An insulated transformer core needs one electrical bond, and only one, to the steel clamp behind its top yoke. Take distances rearward from the core's middle plane and heights from the clamp's top face. The yoke's sheet packets part at 103 mm, where a sheet is bared of its insulating coating for the contact; the packet outside that joint is 9 mm thick and its upper edge lies at −35 mm. A silicone pad, 45 mm across and centred at −80 mm, presses this packet inward with 3 kN. A board at 118 to 130 mm ends at −5 mm. The clamp offers an M8 thread in its top face at 170 mm, on bare steel. The bond carries only small charging currents. One is fitted to each of 300 units a year.

The simplest contact with a stack of sheets is a thin strip laid on a bare sheet between two packets while the yoke is stacked. The pad's 3 kN then nips it for good, with no hole or weld in the core.

Copper 0.61 thick hardly parts the sheets, yet 30 x 0.61 leaves 18 mm² for a very small current. The strip reaches 60 down into the joint, to height −95, so it lies under most of the pad.

From there it rises clear of the board, bends once at an inside radius of 2 and lies flat on the clamp, with a 9 hole for the M8 screw and 15 of copper beyond the hole's centre. It is laser-cut flat, bent and tinned, so that the contact on bare steel stays good.

CAD program (OpenSCAD, mm):

```openscad
// Earth strap. y runs rearward from the core's middle plane, z up from the floor; the clamp's top face lies at z = 1262.

$fn = 96;

CLEAR_8 = 9;
CHANNEL_H = 180;
GAUGE_Y = 170;  // line of the holes in the flanges
UPPER_Z = 1172;
UPPER_TOP = UPPER_Z + CHANNEL_H / 2;
STEPS = [[220, 65], [200, 79], [180, 91], [150, 103], [120, 112], [90, 118]];  // sheet width, half stack
UPPER_YOKE_Z = 1167;
STRAP_W = 30;
STRAP_T = 0.61;
STRAP_R = 2;
STRAP_TUCK = 60;
STRAP_STEP = 3;
STRAP_Y = STEPS[STRAP_STEP][1];
STRAP_Z = UPPER_YOKE_Z + STEPS[STRAP_STEP + 1][0] / 2 - STRAP_TUCK;
eps = 0.1;

// points of the bend, from angle a to angle b about its centre
function bend(r, a, b, n = $fn / 4) = [
    for (i = [0 : n])
        let (t = a + (b - a) * i / n)
        [STRAP_Y + STRAP_T + STRAP_R + r * cos(t), UPPER_TOP - STRAP_R + r * sin(t)]
];

module section() {
    end_y = GAUGE_Y + STRAP_W / 2;
    polygon(concat(
        [[end_y, UPPER_TOP + STRAP_T]],
        bend(STRAP_R + STRAP_T, 90, 180),
        [[STRAP_Y, STRAP_Z], [STRAP_Y + STRAP_T, STRAP_Z]],
        bend(STRAP_R, 180, 90),
        [[end_y, UPPER_TOP]]
    ));
}

difference() {
    rotate([90, 0, 90])
        linear_extrude(height = STRAP_W, center = true)
            section();
    translate([0, GAUGE_Y, UPPER_TOP - eps])
        cylinder(h = STRAP_T + 2 * eps, d = CLEAR_8);
}
```
